A floor robot's front castor swivels on this stem. Heights are from the floor, in mm.

Requirements:
- Fixed in the castor's swivel: bore 4.95, from z 19.5 to 26.5, entered from below.
- Turns in the chassis: bore 5.35 at z 26.5, narrowing to 5.13 at z 35, where the boss ends.
- Held above that boss by an E-clip DIN 6799-4, 0.7 thick.
- Clears the castor roller, radius 9, whose axis lies 8 behind the stem at z 9, and a scanner base at z 38.
- Carries 13 N upward at the roller, together with a 34 N rearward push at z 9 when the robot meets a sill.
- Indoor use on damp floors; 30,000 a year.

The stem is a headed pin, so it is cold headed from C10C wire, with the clip's groove and a knurl under the head rolled in. Zinc protects it from mop water.

The shank is 5 mm. If the stem took the whole sill load alone, the moment where it enters the chassis would be 34 x 17.5 + 13 x 8 = 700 N mm. Over a section modulus of 12.3 mm³ that is 57 MPa, low for this steel.

The head is 8 mm across and only 1.5 thick: its edge then passes the roller with 0.85 mm to spare. It bears on the swivel from below, so the castor cannot slip off when the robot is lifted.

The groove, 4 mm in diameter, starts at z 35.1. That leaves 0.1 mm of play under the clip, and the stem turns freely. Its top ends at 37.4, under the scanner.

CAD program (CadQuery, mm):

```python
"""Castor stem."""

import cadquery as cq

STEM_SEAT = 35

STEM_D = 5
STEM_HEAD = (8, 1.5)
STEM_HEAD_Z = 19.5
STEM_GROOVE, STEM_TOP = (4, STEM_SEAT + 0.1, STEM_SEAT + 0.85), STEM_SEAT + 2.4  # for E-clip DIN 6799 4


def make_castor_stem():
    r, (groove, low, high), head = STEM_D / 2, STEM_GROOVE, STEM_HEAD_Z
    # knurled under its head
    return (
        cq.Workplane("XZ")
        .polyline([
            (0, head - STEM_HEAD[1]),
            (STEM_HEAD[0] / 2, head - STEM_HEAD[1]),
            (STEM_HEAD[0] / 2, head),
            (r, head),
            (r, low),
            (groove / 2, low),
            (groove / 2, high),
            (r, high),
            (r, STEM_TOP - 0.4),
            (r - 0.4, STEM_TOP),
            (0, STEM_TOP),
        ])
        .close()
        .revolve(360, (0, 0), (0, 1))
    )


result = make_castor_stem()
```
